When no sensor is fitted, a small hatch closes the opening in a drone's roof, and the owner must be able to lift it with a fingernail or a film tab 8.4 mm wide stuck on at the left edge. The opening is 27.9 × 37.5 mm with 3.25 mm corners, from y -14.85 to 22.65 (x from the centreline, y forward, z above ground), and its ledge lies 1.1 mm under a roof that curves from z 55 at the rear to 53.2 at the front. Below are two windows, x 8.6 to 11 on either side and y 0.7 to 5.3, in a floor whose underside at z 49 can serve as a catch; at the right edge the roof has a nail pocket round y 3.7. Yearly need: 100,000, for outdoor use.

The hatch must look like part of the roof, so its 1.1 mm plate follows the roof's curve and leaves 0.25 mm of gap all round. ABS suits a cover with small springs that work only now and then.

Two hooks, 4 mm wide and 0.8 mm thick at the root, reach down through the windows. Each barb stands 0.45 mm past the window's edge. Bent over about 5 mm, the hook strains 1.5 × 0.8 × 0.45 / 5² = 2%, acceptable for a hatch that is seldom opened. The backs of the barbs slope at 45°, so that a lift can free them without a tool; a square back would lock. The fingernail, which gives about 10 N, sets the hooks' thickness: with ABS at about 1,800 MPa under this strain, bending one takes 1800 × 4 × 0.8³ × 0.45 / (4 × 5³) = 3.3 N, and with friction of 0.3 the slope turns that into 3.3 × (1 + 0.3) / (1 - 0.3) = 6 N of lift at each hook. Lifted at one edge, the hatch lets go one hook at a time. Hooks 1.2 mm thick, about as thick as the plate, would take 11 N to bend and 20 N to lift, twice what a nail gives.

A slot 8.5 mm long and 0.6 mm deep in the right edge lets the nail in over the roof's pocket. The barbs are undercut in the direction of opening, so the mould has two slides, one for each hook.

The model, in FreeCAD:

```python
"""Hatch."""

import FreeCAD as App
import Part
from FreeCAD import Vector

WALL = 1.1
SEAM = 41.3
ROOF = 57
SPINE_ROOF = [(-55, 50), (-41, 53.1), (-30, 54.5), (-15, 55), (5, 54.5), (22, 53.2), (36, 51.4), (50, 49), (58, 47.2), (65, 45.2), (72, 42.6)]
HATCH_HALF = 13.7
HATCH_Y = (-14.6, 22.4)
HATCH_R = 3
NAIL_SLOT = (0.6, 8.5)
WELL_HALF = 11
WELL_Z = 50.1
HOOK_Y, HOOK_W, HOOK_T, HOOK_BARB = 3, 4, 0.8, 0.5  # HOOK_T is the thickness at the root
TAB_Y = 3.7


def rect(x0, x1, y0, y1, r):
    """A block from SEAM to ROOF with its upright edges rounded."""
    block = Part.makeBox(x1 - x0, y1 - y0, ROOF - SEAM, Vector(x0, y0, SEAM))
    upright = [e for e in block.Edges if e.BoundBox.ZLength > (ROOF - SEAM) / 2]
    return block.makeFillet(r, upright)


def around(x, y, w, h, r):
    return rect(x - w / 2, x + w / 2, y - h / 2, y + h / 2, r)


def under_spine(drop):
    """All that lies lower than drop under the spine's roof."""
    points = [Vector(-40, y, z - drop) for y, z in SPINE_ROOF]
    top = Part.BSplineCurve()
    top.interpolate(points)
    a, b = points[0], points[-1]
    sides = Part.makePolygon([b, Vector(-40, b.y, SEAM - 5), Vector(-40, a.y, SEAM - 5), a])
    return Part.Face(Part.Wire([top.toShape(), *sides.Edges])).extrude(Vector(80, 0, 0))


HATCH = rect(-HATCH_HALF, HATCH_HALF, *HATCH_Y, HATCH_R)
HOOK_X, HOOK_CATCH = WELL_HALF - 0.05, WELL_Z - WALL

catch = HOOK_CATCH
hatch = HATCH.cut(under_spine(WALL))
hatch = hatch.cut(around(HATCH_HALF, TAB_Y, 2 * NAIL_SLOT[0], NAIL_SLOT[1], 0.5))

# snap hooks, thin enough for a fingernail to free; the backs of their barbs slope at 45 degrees
profile = [(HOOK_X - HOOK_T - 0.06, ROOF), (HOOK_X - HOOK_T + 0.11, catch - 2), (HOOK_X - 0.1, catch - 2), (HOOK_X + HOOK_BARB, catch - HOOK_BARB - 0.3),
           (HOOK_X + HOOK_BARB, catch - HOOK_BARB), (HOOK_X, catch), (HOOK_X, ROOF)]
points = [Vector(x, HOOK_Y - HOOK_W / 2, z) for x, z in profile]
hook = Part.Face(Part.makePolygon(points + points[:1])).extrude(Vector(0, HOOK_W, 0))
hatch = hatch.fuse([hook, hook.mirror(Vector(0, 0, 0), Vector(1, 0, 0))]).removeSplitter()
hatch = hatch.common(under_spine(0)).removeSplitter()

result = hatch
Part.show(result)
```
